- First gear of a small reduction, on the shaft of a brushed motor that runs at 8,000 rpm and gives 0.8 mN·m, or 3 mN·m stalled.
- Distances run from the motor's mounting face along its shaft. The shaft is 2 mm steel, knurled, and ends at 9.5 mm; the motor's nose ends at 1.6 mm.
- Mate: PA6 spur gear, 34 teeth, module 0.5, 20° pressure angle, profile shift −0.3, centre distance 11.5 mm. Its teeth lie between 6.6 and 9.6 mm.
- The gearbox's floor is at 11.3 mm.
- Closed case. 100,000 a year.

A centre distance of 11.5 mm at module 0.5 leaves 12 teeth for this gear. At 20° so few teeth would be undercut; a profile shift of +0.3 avoids that and suits the mate's −0.3.

Strength is no issue: at stall the tooth force is 3 mN·m / 3 mm = 1 N. Quiet running and wear at 8,000 rpm matter more, so the pinion is moulded in acetal, which runs well against PA6.

It is 6 mm long, twice the width of its mate. It sits from 3.9 to 9.9 mm, so it covers the mate's teeth at both ends and grips just over 5 mm of the shaft, past the lead-in. The bore is 1.95 mm, a press fit on the knurl, with a lead-in at one end to start it straight. About 1.5 mm of plastic remains between bore and tooth roots.

The part in CadQuery (millimetres):

```python
"""Pinion. z = 0 is its far end, 9.9 mm from the motor's mounting face; z runs toward the motor, which the lead-in faces."""

from math import acos, cos, degrees, pi, radians, sin, tan
import cadquery as cq


def polar(r, angle):
    return r * cos(radians(angle)), r * sin(radians(angle))


LEAD_IN = 0.3
SHAFT_D = 2
GRIP_PRESS = 0.05
PRESS_BORE = SHAFT_D - GRIP_PRESS
MODULE, PRESSURE, SHIFT, BACKLASH = 0.5, 20, 0.3, 0.06
PINION_T = 12
PINION_L = 6


def teeth(count, shift, addendum=1.0, module=MODULE, pressure=PRESSURE, backlash=BACKLASH):
    """Involute teeth; one points along +x."""
    pitch_r = module * count / 2
    base_r, tip_r, root_r = pitch_r * cos(radians(pressure)), pitch_r + module * (addendum + shift), pitch_r - module * (1.25 - shift)
    thick = module * (pi / 2 + 2 * shift * tan(radians(pressure))) - backlash

    def involute(r):
        angle = acos(min(base_r / r, 1))
        return tan(angle) - angle

    def half(r):
        return degrees(thick / (2 * pitch_r) + involute(pitch_r) - involute(r))

    start_r = max(base_r, root_r)
    mid_r = (start_r + tip_r) / 2
    foot = half(start_r)
    step = 360 / count
    sketch = cq.Workplane("XY").moveTo(*polar(root_r, -foot))
    for k in range(count):
        a = k * step
        if start_r > root_r:
            sketch = sketch.lineTo(*polar(start_r, a - foot))
        sketch = (
            sketch
            .threePointArc(polar(mid_r, a - half(mid_r)), polar(tip_r, a - half(tip_r)))
            .threePointArc(polar(tip_r, a), polar(tip_r, a + half(tip_r)))
            .threePointArc(polar(mid_r, a + half(mid_r)), polar(start_r, a + foot))
        )
        if start_r > root_r:
            sketch = sketch.lineTo(*polar(root_r, a + foot))
        sketch = sketch.threePointArc(polar(root_r, a + step / 2), polar(root_r, a + step - foot))
    return sketch.close()


pinion = (
    teeth(PINION_T, SHIFT)
    .extrude(PINION_L)
    .faces(">Z")
    .workplane(origin=(0, 0, PINION_L))
    .cskHole(PRESS_BORE, PRESS_BORE + 2 * LEAD_IN, 90)
)

result = pinion
```
